When a 2 kg walking robot falls on its front, something must keep the knocks off its hip joints. Design that cover; 500 a year, for indoor use.

Datum: x = 0 mid-width, +y back, z = 0 at the hip shafts; mm.

- Pelvis frame behind it: front wall from y = -21.5 to -20; underside of its top plate at z = 33.96, with M2.5 threads facing down at (±22.5, -13.5). The wall is open for 12 at x = ±22.5 just under that plate, and has a slot 16.6 x 2.5 at z = -8.75. On its front are servo screws at x = ±30 and ±44, z = 20 and 27, with heads 4 wide that reach y = -23.1.
- Leg yokes turn about x = ±37. Above the shafts they sweep a radius of 11; their screw heads reach y = -27.6.
- The yoke screws at (±29, 0), (±37, -8) and (±45, 0) in x and z must take a driver from the front with the cover on.
- Accessory holes of 3.2 at x = ±17.75, z = 11.5 stay open.

A shallow folded tray in 1.5 mm aluminium does this with two screws. The front plate stands at y = -32, so its back is 2.9 mm clear of the yokes' screw heads.

The cover slides on from the front. Two 11 mm tongues on the top flange pass through the openings in the pelvis wall and are screwed up under its top plate. A third tongue, 16 mm wide, enters the lower slot and reaches 2 mm past the wall, so the bottom edge needs no screw.

The lower edges slant up from x = 18 to x = 40.5, which leaves the yoke screws open to a driver. The innermost ones, at x = ±29, lie right at that edge, so it has a 6 mm round cut at each. The side flanges start at z = 14, 3 mm above the yokes' sweep, and end at y = -23.5, 0.4 mm short of the servo screws' heads. Slits beside the lower tongue's bend keep the sheet from tearing.

The part in CadQuery (millimetres):

```python
"""Pelvis cover."""

import math
import cadquery as cq

HIP_Z = 228.54
T = 1.5
BEND = 2 * T
M25_CLEAR = 2.9  # medium fit, for screws that lie across bends
OPTION_HOLE = 3.2  # free holes for add-ons
SEAT = 20  # from y = 0 forward to the inner face of the pelvis frame's front wall
DISC_CIRCLE = 16
WAIST_Z = 264
WAIST_SCREW = (22.5, 13.5)
HIP_X = 37
PELVIS_TOP = WAIST_Z - HIP_Z
PELVIS_HOLES = [(-17.75, 11.5), (17.75, 11.5)]
APRON_X, APRON_KNEE, APRON_TIP, APRON_TONGUE = 43.5, 14, (18, -9.5), 8
APRON_Y = 32
TONGUE_W = 11


def pair(x, y):
    return [(-x, y), (x, y)]


def both_sides(half):
    """A whole outline from its right half."""
    return half + [(-x, y) for x, y in reversed(half)]


def bend(plane, centre, u, v, length):
    """A quarter bend around centre, on the side of the plane's axes that the signs u and v give."""
    outer, inner, diagonal = BEND, BEND - T, math.sqrt(0.5)
    return (
        cq.Workplane(plane, origin=centre)
        .moveTo(u * outer, 0)
        .threePointArc((u * outer * diagonal, v * outer * diagonal), (0, v * outer))
        .lineTo(0, v * inner)
        .threePointArc((u * inner * diagonal, v * inner * diagonal), (u * inner, 0))
        .close()
        .extrude(length)
    )


top, (tip_x, tip_z), root = PELVIS_TOP - T, APRON_TIP, BEND - APRON_Y
x, stop = APRON_X - BEND, -SEAT - T - 0.5

front = (
    cq.Workplane("XZ", origin=(0, -APRON_Y, 0))
    .polyline(both_sides([(tip_x, tip_z), (x, APRON_KNEE - 2), (x, top - BEND)]))
    .close()
    .extrude(-T)
    .pushPoints([(0, tip_z)])
    .rect(2 * APRON_TONGUE, 2 * BEND)
    .cutBlind(-T)
    .pushPoints(pair(APRON_TONGUE + T / 2, tip_z))  # without these slits the sheet tears
    .slot2D(2 * (BEND + T), T, 90)
    .cutBlind(-T)
    .pushPoints(PELVIS_HOLES)
    .circle(OPTION_HOLE / 2)
    .cutBlind(-T)
    .pushPoints(pair(HIP_X - DISC_CIRCLE / 2, 0))  # room for the driver at the inner yoke screws
    .circle(3)
    .cutBlind(-T)
)

side_height = top - BEND - 1 - APRON_KNEE
side_bend = bend("XY", (x, root, APRON_KNEE), 1, -1, side_height)
side = (
    cq.Workplane(origin=(APRON_X - T, root, APRON_KNEE))
    .box(T, stop - 1.5 - root, side_height, centered=False)
    .edges("|X and >Y")
    .fillet(1.5)
)

top_bend = bend("YZ", (1 - x, root, top - BEND), -1, 1, 2 * (x - 1))
shelf = (
    cq.Workplane(origin=(1 - x, root, top - T))
    .box(2 * (x - 1), stop - root, T, centered=False)
    .edges("|Z and >Y")
    .fillet(1.5)
)

# two tongues reach under the pelvis's web
a, tip = WAIST_SCREW[0] - TONGUE_W / 2, 4.5 - WAIST_SCREW[1]
waist_tongue = (
    cq.Workplane(origin=(a, root, top - T))
    .box(TONGUE_W, tip - root, T, centered=False)
    .edges("|Z and >Y")
    .fillet(2)
    .faces(">Z")
    .workplane(origin=(WAIST_SCREW[0], -WAIST_SCREW[1], top))
    .hole(M25_CLEAR)
)

tip_bend = bend("YZ", (-APRON_TONGUE, root, tip_z + BEND), -1, -1, 2 * APRON_TONGUE)
tip_tongue = (
    cq.Workplane(origin=(-APRON_TONGUE, root, tip_z))
    .box(2 * APRON_TONGUE, 2 - SEAT - root, T, centered=False)
    .edges("|Z and >Y")
    .fillet(1.5)
)

part = front.union(top_bend).union(shelf).union(tip_bend).union(tip_tongue)
for piece in (side_bend, side, waist_tongue):
    part = part.union(piece).union(piece.mirror("YZ"))

result = part
```
